Seven air valves and blocks, under 3 kg together, are assembled on the bench and then go into a control box as one unit, 120 times a year. From the centre of the box's back, 372 × 332 mm inside, its fixing screws are M6 at ±100, ±130, and a tube opening of 30 mm lies at 55, −69. All valves take two M5 screws from the front: a regulator at −110, 75 (screws at ±19, ±19 on the rising diagonal); a main regulator at −8, −85 (±27, likewise); a manifold at −100, −12 (±56 across); and four switching valves at 0, 100; 10, 40; 114, −20; and 114, −104 (each at −22, 9 and 22, −9).

Bench assembly means that the valves' screws must hold without nuts behind, so the panel itself needs threads. At 6.35 mm it gives an M5 screw eight turns, and it can lie flat against the box.

I cut it from aluminium 6061-T6 plate. It taps cleanly and needs no paint inside a closed box. The outline is 330 × 290 mm with 6 mm corners, which leaves about 21 mm to the walls all round, for fingers and for the bends at the box's edges.

The laser cuts the outline, the 30 mm tube opening and four 6.6 mm fixing holes. Fourteen holes are then tapped M5. The fixing screws pass through panel and box back together, so one set of four holds both.

The part in CadQuery (millimetres):

```python
"""Valve panel. Carries the valves inside the control box."""

import cadquery as cq

T6 = 6.35
CLEAR = {3: 3.4, 4: 4.5, 5: 5.5, 6: 6.6, 8: 9, 10: 11, 12: 13.5, 16: 17.5}
FEED_D = 30
TANK_D = 150
TANK_AT = (-130, 150)
TANK_OUT = -20
FEED_HOLE = (TANK_AT[0] + TANK_OUT, TANK_AT[1] + TANK_D / 2 + 22)
BOX_AT = (-205, 316)
BOX_SCREWS, PANEL = (200, 260), (330, 290)
HOSE_AT = (-8, 48)
REGULATOR, MAIN_VALVE, MANIFOLD, SHUT_OFF, BRAKE_VALVE = (-110, 75), (HOSE_AT[0], -85), (-100, -12), (114, -104), (114, -20)
PILOT_VALVES = [(0, 100), (10, 40)]

BOX_FEED = (FEED_HOLE[0] - BOX_AT[0], FEED_HOLE[1] - BOX_AT[1])
VALVE_SCREWS = {"regulator": [(-19, -19), (19, 19)], "main": [(-27, -27), (27, 27)], "manifold": [(-56, 0), (56, 0)], **dict.fromkeys(("pilot", "brake", "shut-off"), [(-22, 9), (22, -9)])}
VALVE_PLACES = {"regulator": [REGULATOR], "main": [MAIN_VALVE], "pilot": PILOT_VALVES, "brake": [BRAKE_VALVE], "shut-off": [SHUT_OFF], "manifold": [MANIFOLD]}
PANEL_HOLES = [(x + a, y + b) for kind, places in VALVE_PLACES.items() for x, y in places for a, b in VALVE_SCREWS[kind]]

result = (
    cq.Workplane("XY")
    .rect(*PANEL)
    .extrude(T6)
    .edges("|Z")
    .fillet(6)
    .faces(">Z")
    .workplane(origin=(0, 0, T6))
    .rarray(*BOX_SCREWS, 2, 2)
    .hole(CLEAR[6])
    .pushPoints([BOX_FEED])
    .hole(FEED_D)
    .pushPoints(PANEL_HOLES)
    .hole(5)
)
```
